Spray and grit from the left drive wheel must stay out of a cleaning robot's frame, and the raw edge of its skirt has to be covered. One piece should do both. x is outward from the centre plane, y rearward, z up from the floor.

The tyre has a radius of 125 about y 163, z 125, and fills x 192 to 262. Leave at least 8 mm round it.

The frame's side plate has its outer face at x 172.8, with M5 threads at y 54, z 176 and y 194, z 241. Below z 140 the plate starts at y 45, and its rear edge slants from y 226, z 66 up to y 340, z 262.

The skirt's outer face is at x 250. Its edge is cut to radius 152 about y 145, z 124, as far as y 40, z 234, and runs straight up from there to z 303. It should be overlapped by 5 mm or more.

A bracket lies above z 286, from y 108 rearward, and a lifting arm outside x 259. The skirt's lower edge is at z 83.4.

The wheel must come off without touching this piece. It gets kicked and scraped, so expect spares on top of the 150 a year.

A kicked fender should bend and spring back, so the material is HDPE. I injection mould it, which is a lot of tool for 150 a year. The shape therefore draws straight out along the axle without slides, and spares help to spread the cost.

The inner part is an arch 3.6 mm thick round the wheel. Its radius is 135 at the outside and narrows with 1 degree of draft to 133.6 at the frame. Beside the tyre's inner face that still leaves about 9 mm.

At the outside a flat flare, x 250.3 to 255, reaches to radius 158 and covers the round part of the skirt's edge by 6 mm. A 3 mm chamfer lets things slide off it. It stays 4 mm inside the arm and 4 mm under the bracket.

The round flare alone would leave the straight part of the skirt's edge bare from z 242 to 303. A strip of the same thickness therefore stands on it, from y 34 to 60 and up to z 303. It covers the edge by 6 mm, and passes 48 mm ahead of the bracket.

Two round lugs, 3 mm thick, lie flat on the side plate and take M5 button screws. The arch is open toward the wheel, so the wheel comes off past it.

The arch stands beyond the side plate's edges in two places, and alone would let spray into the frame there. In front, below z 138, the gap would be up to 16 mm wide; behind, below z 172, up to 39 mm. Each is closed by a web 3 mm thick, level with the lugs, from the arch to 10 mm over the plate. The webs draw along the axle too, and stay 16 mm from the tyre.

CAD program (CadQuery, mm):

```python
"""Left fender."""

import math
import cadquery as cq

THICK = 6.35
PLATE = 4.76
CLEAR = {3: 3.4, 4: 4.5, 5: 5.5, 6: 6.6, 8: 9, 10: 11, 12: 12.5}  # clearance holes by thread
DRAFT, SHELL = 1, 3  # the mould's draft in degrees; thickness of the lugs and webs


def sin(degrees):
    return math.sin(math.radians(degrees))


def cos(degrees):
    return math.cos(math.radians(degrees))


def tan(degrees):
    return math.tan(math.radians(degrees))


def side_view(x):
    """A workplane (y, z) at x."""
    return cq.Workplane("YZ", origin=(x, 0, 0))


def drafted(profile, start, end):
    """A prism along x that narrows from start to end by the draft of a mould."""
    wires = [profile(x, abs(x - start) * tan(DRAFT)).val() for x in (start, end)]
    return cq.Workplane(obj=cq.Solid.makeLoft(wires, True))


SHROUD_HALF = 250
CASTOR_TOP = 76
BUMPER_Z = CASTOR_TOP + THICK
WHEEL_Y = 163
WHEEL_R = 125
ARCH_R, FLARE_AT, FLARE_R, FLARE_X, FLARE_BEVEL = 135, (145, 124), 158, 255, 3
FLARE_STRIP = [(34, 220), (60, 220), (60, 303), (34, 303)]  # covers the straight part of the skirt's edge; its foot lies within the flare
WEBS = [[(20, 80), (55, 80), (55, 150), (20, 150)], [(240, 110), (310, 110), (310, 190), (286.5, 190)]]  # front, rear: they reach 10 over the side plate, and are trimmed to the arch
FRAME_X = 168  # inner face of the chassis' side plates
FRAME_OUT = FRAME_X + PLATE
FENDER_SCREWS = [(FRAME_OUT + SHELL, WHEEL_Y - 120 * cos(a), WHEEL_R + 120 * sin(a)) for a in (25, 105)]


def arch(x, centre, radius, inset=0):
    """An arch from the side: round over the top, on two straight legs."""
    y, z = centre
    r = radius - inset
    return (
        side_view(x)
        .moveTo(y + r, z)
        .threePointArc((y, z + r), (y - r, z))
        .lineTo(y - r, inset)
        .lineTo(y + r, inset)
        .close()
    )


def wheel_room(grow=0):
    return drafted(lambda x, inset: arch(x, (WHEEL_Y, WHEEL_R), ARCH_R + grow, inset), FLARE_X, FRAME_OUT)


def trim(x, inset):
    """The side view that the fender is kept within."""
    foot, heel = BUMPER_Z + 1 + inset, WHEEL_R - 6 + inset
    front, step, rear, top = -100 + inset, WHEEL_Y - inset, 400 - inset, 400 - inset
    return (
        side_view(x)
        .polyline([(front, foot), (step, foot), (step, heel), (rear, heel), (rear, top), (front, top)])
        .close()
    )


def lug(screw):
    """A lug with its screw hole, reaching outward into the arch's wall."""
    x, y, z = screw
    inward = (0, WHEEL_Y - y, WHEEL_R - z)
    return (
        cq.Workplane(cq.Plane(origin=screw, xDir=inward, normal=(1, 0, 0)))
        .circle(CLEAR[5] / 2)
        .moveTo(0, 13)
        .lineTo(-14.5, 13)
        .lineTo(-14.5, -13)
        .lineTo(0, -13)
        .threePointArc((13, 0), (0, 13))
        .close()
        .extrude(-SHELL)
    )


def make_fender_left():
    flare_in = SHROUD_HALF + 0.3
    flare = (
        arch(flare_in, FLARE_AT, FLARE_R)
        .extrude(FLARE_X - flare_in)
        .faces(">X")
        .edges()
        .chamfer(FLARE_BEVEL)
    )
    strip = (
        side_view(flare_in)
        .polyline(FLARE_STRIP)
        .close()
        .extrude(FLARE_X - flare_in)
        .faces(">X")
        .edges()
        .chamfer(FLARE_BEVEL)
    )
    wall = wheel_room(3.6).intersect(arch(FRAME_OUT, FLARE_AT, 200).extrude(SHROUD_HALF + 1 - FRAME_OUT))
    fender = flare.union(strip).union(wall).cut(wheel_room())
    for web in WEBS:  # each ends 1 deep in the arch's wall
        fender = fender.union(wheel_room(1).intersect(side_view(FRAME_OUT).polyline(web).close().extrude(SHELL)))
    for screw in FENDER_SCREWS:
        fender = fender.union(lug(screw))
    return fender.intersect(drafted(trim, FLARE_X + 1, FRAME_OUT - 1))


result = make_fender_left()
```
